Small job: the cushion between a field robot's battery and the steel strap that holds it. Without one the battery would rattle, because the strap stands 2 mm clear of it.

Seen from the front, with the strap's middle as datum:

- The strap's inner face is flat, 40 mm high and 301 mm wide between its legs, with 2 mm radii in the corners. The strap is 2 mm thick.
- The battery's face behind it is 300 mm wide, in a hard plastic case, and flat except for 6 mm radii along its two upright edges.

The battery weighs 13 kg and shakes whenever the robot drives. The strap comes off each time the battery is changed, and the cushion has to stay on it. It must need no tool to compress as the strap's two M6 nuts are run down. Dry, dusty air. 100 a year.

The pad must fill a 2 mm gap and keep pressing as things settle. I cut it from 3 mm foam sheet, which the strap squeezes by a third next to its legs. That takes up the play, and the foam is soft enough for the two nuts to close it.

It covers 280 × 36 mm. Above and below it stays 2 mm inside the strap's edges, so it isn't caught when the strap is pulled off. At the ends it stops 10.5 mm short of the legs and keeps out of the bend radii, where it would lift. The length puts foam close to both legs, where the strap is stiff. In the middle it presses little, because the strap bows: 127 N, the battery's own weight, spread evenly would bend it by 127 × 301³ / (384 × 210,000 × 26.7) = 1.6 mm even with its ends held rigid, and the squeeze is only 1 mm. The battery is stiff, so pressing it near both ends still takes up the play.

Its corners have a 3 mm radius, so they don't peel as readily. Glue on one face holds it to the strap, and the other face only touches the battery.

CAD program (FreeCAD, mm):

```python
"""Strap pad."""

import FreeCAD as App
import Part
from FreeCAD import Vector

FOAM_T = 3
BATTERY = (165, 300, 160)
STRAP_W = 40


def rounded(width, height, radius, thickness):
    """A centred plate with its four upright corners rounded."""
    plate = Part.makeBox(width, height, thickness, Vector(-width / 2, -height / 2, 0))
    corners = [e for e in plate.Edges if e.BoundBox.ZLength > thickness / 2]
    return plate.makeFillet(radius, corners)


pad = rounded(BATTERY[1] - 20, STRAP_W - 4, 3, FOAM_T)

result = pad
Part.show(result)
```
